Inside a bin gripper, a small gear motor lies flat over the base plate and turns an eccentric that works the jaws. Design its mount.

Datum: on the plate's top, below the motor's front face. x runs along the gripper, y forward out of the motor, z up. In mm:
- Motor: 25 diameter, 62 long, lying behind y 0 with its axis at z 15.5. Its face has a sharp edge, a 7 mm spigot, 2.5 long, and M3 threads at x ±8.5, level with the axis.
- Eccentric: starts at y 4 and sweeps 8 round the axis.
- Plate: 4 thick, M4 threads at x ±19, y -12.
- Cover: underside at z 29.5.

If a jaw jams, the motor's peak of 1 N m on a 2 mm throw pushes the eccentric sideways, along x, with 500 N. The gripper works in a dry hall and is set down hundreds of times a day. There are two motors per gripper: 4,000 mounts a year.

An angle folded from one strip of 5052 aluminium does this with a single bend and no tooling.

The eccentric limits the thickness. In 2 mm sheet the motor's M3 button heads end 3.65 mm from the motor's face, 0.35 mm short of the eccentric. With 2.5 mm sheet they would touch it.

The foot runs back under the motor, where 1 mm stays free below the 25 mm body. Close to the upright the bend's 2 mm inner radius takes up that gap. In an unbroken bend the motor's sharp lower front edge would run 0.27 mm into it, and the motor couldn't seat flat on the upright. So a slot 12 mm wide, cut in the flat strip, crosses the middle of the bend, from y -3 in the foot to z 5 in the upright. The motor would meet the bend only within 5 mm of the middle, and 19 mm of bend remains on either side of the slot. The foot's two 4.5 mm holes lie either side of the motor, so the M4 screws can be reached from above. The upright is 24.5 mm high, 5 mm below the cover. It has a 7.2 mm hole that centres the spigot and two 3.4 mm holes for the motor's screws.

The jam load acts parallel to the 50 mm wide upright, its stiff direction. It tips the bracket with 500 x 15.5 = 7.8 N m, which the two screws, 38 mm apart, take as a couple of about 200 N. The load lies about 10 mm in front of the motor's face, so it also twists the foot on the plate with 500 x 22.5 = 11 N m, or about 300 N across each screw. With its half of the 500 N itself, at right angles to that, each screw bears about 390 N.

The part in CadQuery (millimetres):

```python
"""Gripper motor bracket."""

import cadquery as cq

BOTH = (-1, 1)
GRIP_Z = 367
GRIP_T = 4
GRIP_FLOOR = GRIP_Z + GRIP_T
CAM_Z = GRIP_FLOOR + 15.5
GRIP_MOTOR_SCREWS = [(s * 8.5, 0) for s in BOTH]
GRIP_FOOT_SCREWS = [(s * 19, -12) for s in BOTH]
SLOT_W, SLOT_Y, SLOT_Z = 12, -3, 5  # across the bend: width, end in the foot, end in the upright
CLEAR = {3: 3.4, 4: 4.5, 5: 5.5, 6: 6.6, 8: 9}

z = CAM_Z - GRIP_FLOOR
bracket = (
    cq.Workplane("YZ")
    .moveTo(-19, 0)
    .lineTo(-2, 0)
    .tangentArcPoint((2, 4), relative=False)
    .lineTo(2, z + 9)
    .lineTo(0, z + 9)
    .lineTo(0, 4)
    .tangentArcPoint((-2, 2), relative=False)
    .lineTo(-19, 2)
    .close()
    .extrude(25, both=True)
)

# clears the motor's sharp front edge
slot = cq.Workplane("XY").box(SLOT_W, 10, 10, centered=(True, False, False)).translate((0, SLOT_Y, SLOT_Z - 10))
foot_holes = cq.Workplane("XY").pushPoints(GRIP_FOOT_SCREWS).circle(CLEAR[4] / 2).extrude(2)
upright = cq.Workplane("XZ", origin=(0, 0, z))
motor_boss = upright.circle(7.2 / 2).extrude(-2)
motor_holes = upright.pushPoints(GRIP_MOTOR_SCREWS).circle(CLEAR[3] / 2).extrude(-2)

result = bracket.cut(slot).cut(foot_holes).cut(motor_boss).cut(motor_holes)
```
